Inside a robot's forearm, a long hollow shaft drives the wrist, and a thinner shaft turns inside it. Design the tube that forms the hollow shaft's middle. Distances are from the tube's rear end face.

1. Turned end pieces locate on the tube at 0 and 941 mm, and a bearing collar sits round it from 346 to 370 mm. All three will be bored or turned to suit your diameters.
2. The shaft's bearings are at −23, 356 and 976 mm.
3. It turns at up to 3,330 rpm and carries 4.9 N m at peak.
4. From 0 to 320 mm it runs inside a 39 mm bore. Leave at least 1.5 mm all round.
5. At 475 mm the inner shaft's steady bearing, 27 mm outside, sits in a sleeve in your bore and puts about 0.5 kg on it. The sleeve needs at least 2 mm of wall.
6. The arm is closed, and works at 0 to 45 °C. We need 300 tubes a year.

The room decides the diameters. A 39 mm bore less 1.5 mm all round allows 36 mm outside, and a 27 mm bearing in a 2 mm sleeve needs 31 mm inside. Drawn tube of 35 × 1.5 mm fits between: 2 mm clear outside and a 32 mm bore.

Strength is no issue, since 4.9 N m gives about 2 MPa of shear. Whirling matters more. Over the longest span, 620 mm, the bare tube whirls at about 14,900 rpm, more than four times its speed. The inner shaft's 0.5 kg lowers that, but it sits only 119 mm from a bearing.

S355 is chosen because the end pieces and collar can be welded on without special care. The tube is sawn square to 941 mm and needs no other machining: the bearing seats belong to the welded pieces, which can be ground in line afterwards.

The part in build123d (millimetres):

```python
"""B shaft tube."""

from build123d import *

CUT = Mode.SUBTRACT
FOREARM_LENGTH = 1225
B_SHAFT_X = 134
SMALL_MITRE_BACK = 25
B_TUBE_D = 35
B_TUBE_BORE = 32
B_SOCKET = 58
B_JOINT = 61
B_SHAFT_END = FOREARM_LENGTH - SMALL_MITRE_BACK
B_TUBE_LENGTH = B_SHAFT_END - B_SHAFT_X - B_SOCKET - B_JOINT - 6
d = B_TUBE_D
bore = B_TUBE_BORE
length = B_TUBE_LENGTH

with BuildPart() as piece:
    with BuildSketch():
        Circle(d / 2)
        Circle(bore / 2, mode=CUT)
    extrude(amount=length)

result = piece.part
```
